Behind a robot cook's jacket, a service opening in the metal torso gives access to a lift motor and its wiring. This part closes it. The opening is 268 mm wide and runs from the deck, which is the datum, up to the edge of the torso's shell at 300 mm. The torso's two side walls have inward flanges there with pilot holes for 3.5 mm tapping screws, 124 mm to each side of the middle, at heights of 20, 150 and 290 mm. No load acts on it beyond a hand's push. Steam and water from a wet cloth must stay out, and the fitter takes it off for service. The works builds 300 robots a year.

With flanges on both sides and hardly any load, a flat sheet is enough: 0.76 mm 304, laser-cut and polished. It doesn't rust under a damp jacket, and there is nothing to fold.

It is 268 mm wide to cover both flanges and 299 mm high, so 0.5 mm stays free at the deck and at the shell's edge and the sheet never has to be forced in. The corners have a 2 mm radius, since the jacket is pulled down over them.

Six holes of 4 mm give the 3.5 mm screws a little play against the pilot holes in the folded walls. I leave out vents: each would let steam in just where the wiring is. The two 0.5 mm gaps would miss the brief if they stayed open: each is a slit across the robot's back, which lets steam in just as a vent would. So the fitter lays a bead of silicone about 5 mm wide over both, and runs the lower one 10 mm on round each corner, to fill the notch at the foot of the side wall's bend. It is a neutral-curing silicone, since the kind that gives off acetic acid attacks copper and zinc, and the upper bead is smoothed flat and left to cure before the jacket is pulled down over it. The fitter cuts both beads for service and lays them anew. How much still gets past, above all between the sheet and the flanges, is to be tested.

CAD program (build123d, mm):

```python
"""Rear cover, drawn lying flat: Y is the height above the deck."""

from build123d import *

SKIN_T = 0.76
TAPPING_CLEAR = 4
TORSO_W = 268
REAR_COVER_H = 300
SIDE_SCREW_ZS = (20, 150, 290)
CUT = Mode.SUBTRACT


def circles(points, d, plane=Plane.XY):
    """A sketch of equal holes."""
    with BuildSketch(plane) as sketch:
        with Locations(*points):
            Circle(d / 2)
    return sketch.sketch


SIDE_SCREW_X = TORSO_W / 2 - 10

with BuildPart() as cover:
    with BuildSketch():
        with Locations((0, REAR_COVER_H / 2)):
            RectangleRounded(TORSO_W, REAR_COVER_H - 1, 2)  # the gaps above and below are sealed with silicone at fitting
    extrude(amount=SKIN_T)
    extrude(circles([(side * SIDE_SCREW_X, z) for side in (-1, 1) for z in SIDE_SCREW_ZS], TAPPING_CLEAR), SKIN_T, mode=CUT)

result = cover.part
```
